On a racing drone's camera board, this part carries the lens over the image sensor and keeps stray light out. Take the sensor's centre on the board's face as the origin, with z pointing out along the view.

- The lens barrel has an M8 x 0.5 thread and weighs 1.7 g with its glass. In focus, its thread runs from z = 3.6 to 13.5. It is turned to focus, then locked with a bead of adhesive round the barrel.
- The board is 0.8 mm thick and 20 mm wide, with two 1.1 mm locating holes at (-5.3, -5.3) and (5.3, 5.3). Nothing may stand out behind it.
- Keep a space 10 mm across and 1.5 mm high free over the sensor.
- Connector pins stand on the board at x = ±8.4.
- The drone crashes often and flies in sunlight.
- Yearly need: 10,000.

Black ABS blocks light, glues well and moulds cheaply at 10,000 a year. The bore is cored in the mould, then drilled and tapped M8 x 0.5. That avoids a mould with an unscrewing core for so fine a thread.

The base is 12.4 mm square and 3.2 mm high, which keeps it clear of the connector pins. Its cavity is 10.4 mm square and 2.2 mm high, under a 1 mm roof. The cavity's corners have a 2 mm radius, which leaves solid plastic there for two pegs. These are 0.9 mm in diameter and 0.7 mm long, so they locate in the board without coming through it.

A round boss, 9.8 mm at its root, rises to 7.4 mm. The lens engages from 3.6 to 7.4 mm, over seven turns of thread, and the boss's end gives the locking bead a seat. The wall outside the thread is 0.8 to 0.9 mm. A 0.5 mm blend at the boss's root eases the corner that a knock on the lens would load. Outer and cavity walls have 1 degree of draft.

The model, in CadQuery:

```python
"""Lens holder."""

import cadquery as cq

HOLDER_W, HOLDER_H, HOLDER_WALL, HOLDER_CORNER = 12.4, 3.2, 1, 0.6
BOSS_D, BOSS_H = 9.8, 7.4
PEG_D = 0.9
PEG_L = 0.7
PEG_AT = 5.3
HOLDER_DRAFT, HOLDER_BLEND = 1, 0.5
LENS_THREAD = 8
bore = LENS_THREAD

base = cq.Sketch().rect(HOLDER_W, HOLDER_W).vertices().fillet(HOLDER_CORNER)
holder = cq.Workplane("XY").placeSketch(base).extrude(HOLDER_H, taper=HOLDER_DRAFT)
boss = (
    cq.Workplane("XY", origin=(0, 0, HOLDER_H))
    .circle(BOSS_D / 2)
    .extrude(BOSS_H - HOLDER_H, taper=HOLDER_DRAFT)
)
holder = (
    holder.union(boss)
    .edges(cq.selectors.NearestToPointSelector((0, 0, HOLDER_H)))
    .fillet(HOLDER_BLEND)
)

# room for the sensor
room = (
    cq.Sketch()
    .rect(HOLDER_W - 2 * HOLDER_WALL, HOLDER_W - 2 * HOLDER_WALL)
    .vertices()
    .fillet(2)
)
pocket = (
    cq.Workplane("XY")
    .placeSketch(room)
    .extrude(HOLDER_H - HOLDER_WALL, taper=HOLDER_DRAFT)
)
holder = (
    holder.cut(pocket)
    .faces(cq.selectors.NearestToPointSelector((0, 0, HOLDER_H - HOLDER_WALL)))
    .edges()
    .fillet(HOLDER_BLEND)
)

holder = holder.cut(cq.Workplane("XY").circle(bore / 2).extrude(BOSS_H))
pegs = (
    cq.Workplane("XY")
    .pushPoints([(-PEG_AT, -PEG_AT), (PEG_AT, PEG_AT)])
    .circle(PEG_D / 2)
    .extrude(-PEG_L)
)

result = holder.union(pegs)
```
